The rear half of the lid over a delivery robot's base, just under its scanner's view. Heights are from the floor; x across and y to the rear, from the middle of the base.

- It lies over a steel plate whose top is 198 mm high, with M4 threads at (±180, 40) and (±55, 205).
- Its edge meets the side shell's top at 201 mm, 224.5 mm out at the sides and 249.5 mm at the rear, with rounded corners. The shell must slide out rearward from under it.
- A like half meets it at y = 0.
- The scanner, 41 mm across, stands at the centre. A foam ring round it, with its top at 226 mm, must be squeezed. The beam starts at 232 mm.
- Two posts of 60 x 25 mm pass through, centred 211 mm from the middle, 40 degrees either side of straight back, long side pointing to the middle. They carry a closed deck, whose underside is at 252 mm and whose edge lies 6 mm further out than the lid's.
- Rubber plugs for a 10 mm hole close the mouths of the screw wells.
- Rain and spray; -10 to 65 °C; flame-retardant. 1,000 a year.

At 1,000 a year a mould pays, and it gives the edge, the slope and the screw wells in one shot. The material is flame-retardant ABS with a 2.5 mm wall.

The top is at 227 mm, 5 mm under the beam. Its underside at 224.5 mm squeezes the foam ring by 1.5 mm. From there the surface falls to a rim at 201.3 mm, which leaves 0.3 mm for the shell to slide out beneath.

Four wells reach down to the steel plate, so the screws pull on a floor that is supported and not on a span. Each is 9.5 mm across at the bottom and widens upward by half a degree for the mould.

Heat sets the screw holes. Across the 360 mm between the outer screws, ABS grows about 1.1 mm more than steel from 20 to 65 °C, or 0.55 mm at each end. Holes of 5.5 mm round M4 screws allow 0.75.

Posts and scanner get 1 mm of clearance all round. The gaps round the posts stay open, in the shelter of the deck 25 mm above: spray that slants 60 degrees from upright reaches 25 x tan 60° = 43 mm in from the deck's edge, and the gaps begin 50 mm in.

The model, in build123d:

```python
"""Rear top cover."""

import functools
import math
from build123d import *

CLEAR = {3: 3.4, 4: 4.5, 5: 5.5, 6: 6.6, 8: 9}  # ISO 273, medium
BOSS_DRAFT = 0.5
CORE_X, CORE_Y, SIDE_FLAT, END_FLAT, BOW = 150, 175, 20, 40, 11
BAND_Z = 201
COVER_Z = 227
BAND_TOP_R = 74.5
COVER_R = 54
WALL = 2.5
SEAM = 0.5
RIM_Z = BAND_Z + 0.3  # the shells slide in under the top covers
COVER_SCREWS = [(s * x, y) for s in (-1, 1) for x, y in ((180, 40), (55, 205))]
WELL_D = 9.5
ROOF_Z = 194
PLATE_T = 4
ROOF_TOP = ROOF_Z + PLATE_T
LIDAR_D = 37
DUCT_L, DUCT_W, DUCT_EDGE, DUCT_RADIUS, DUCT_ANGLE = 60, 25, 2, 211, 40  # edge-on to the lidar
DUCTS = [Rot(0, 0, 90 + s * DUCT_ANGLE) * Pos(DUCT_RADIUS, 0) for s in (-1, 1)]


def tan(degrees):
    return math.tan(math.radians(degrees))


def bow(run):
    """Radius and angle of the arc that falls back by BOW over that run."""
    radius = (run ** 2 + BOW ** 2) / (2 * BOW)
    return radius, math.degrees(math.asin(run / radius))


SIDE_BOW, END_BOW = bow(CORE_Y - BOW - SIDE_FLAT), bow(CORE_X - BOW - END_FLAT)
ARCS = [((CORE_X - SIDE_BOW[0], SIDE_FLAT), *SIDE_BOW), ((CORE_X - BOW, CORE_Y - BOW), 0, 90 - SIDE_BOW[1] - END_BOW[1]), ((END_FLAT, CORE_Y - END_BOW[0]), *END_BOW)]


def outline(r):
    with BuildSketch() as plan:
        with BuildLine():
            Line((CORE_X + r, 0), (CORE_X + r, SIDE_FLAT))
            start = 0
            for centre, radius, angle in ARCS:
                if radius + r:
                    CenterArc(centre, radius + r, start, angle)
                start += angle
            Polyline((END_FLAT, CORE_Y + r), (0, CORE_Y + r), (0, 0), (CORE_X + r, 0))
        make_face()
        mirror(about=Plane.YZ)
        mirror(about=Plane.XZ)
    return plan.sketch


def swept(points, fillets=(), start=SEAM / 2):
    """A section (radius, z) carried round the rear half of the base. One that reaches radius 0 is closed across the middle."""
    with BuildSketch(Plane.XZ) as section:
        Polygon(*points, align=None)
        for corner, radius in fillets:
            fillet(section.vertices().sort_by_distance((*corner, 0))[0], radius)
    face = section.sketch.face().moved(Pos(CORE_X, SIDE_FLAT))
    with BuildPart() as ring:
        extrude(face, SIDE_FLAT - start, dir=(0, -1, 0))
        for centre, _, angle in ARCS:
            upright = Axis((*centre, 0), (0, 0, 1))
            revolve(face, upright, angle)
            face = face.rotate(upright, angle)
        extrude(face, END_FLAT, dir=(-1, 0, 0))
        mirror(about=Plane.YZ)
        if middle := [z for r, z in points if r == 0]:
            with BuildSketch(Plane.XY.offset(min(middle))):
                add(outline(0))
                split(bisect_by=Plane.XZ.offset(-start), keep=Keep.BOTTOM)
            extrude(amount=max(middle) - min(middle))
    return ring.part


def turned(points):
    with BuildPart() as body:
        with BuildSketch(Plane.XZ):
            Polygon(*points, align=None)
        revolve(axis=Axis.Z)
    return body.part


def tapered(d, height):
    """A drafted pin, d across at z = 0, that grows toward z = height."""
    return turned([(0, 0), (d / 2, 0), (d / 2 + abs(height) * tan(BOSS_DRAFT), height), (0, height)][:: 1 if height > 0 else -1])


def cover_line(inset):
    return [(BAND_TOP_R - inset, RIM_Z), (BAND_TOP_R - 0.1 - inset, BAND_Z + 2 - 0.3 * inset), (COVER_R - inset / 2, COVER_Z - inset), (0, COVER_Z - inset)]


@functools.cache
def top_cover():
    outside, inside = cover_line(0), cover_line(WALL)
    with BuildPart() as cover:
        add(swept(outside + inside[::-1], [(outside[2], 8), (inside[2], 8 - WALL)]))
        with Locations(*[(x, y, ROOF_TOP) for x, y in COVER_SCREWS]):  # screw wells
            add(tapered(WELL_D + 4, COVER_Z - ROOF_TOP - 1))
        with Locations(*[(x, y, ROOF_TOP + WALL) for x, y in COVER_SCREWS]):
            add(tapered(WELL_D, COVER_Z - ROOF_TOP), mode=Mode.SUBTRACT)
            Hole(CLEAR[5] / 2, WALL + 1)  # wide, so that the cover can grow on the steel
        with Locations((0, 0, COVER_Z)):
            Hole(LIDAR_D / 2 + 3, WALL + 1)
    return cover.part


with BuildPart() as cover:
    add(top_cover())
    with BuildSketch(Plane.XY.offset(COVER_Z)):
        with Locations(*DUCTS):
            RectangleRounded(DUCT_L + 2, DUCT_W + 2, DUCT_EDGE + 1)
    extrude(amount=-WALL - 1, mode=Mode.SUBTRACT)

result = cover.part
```
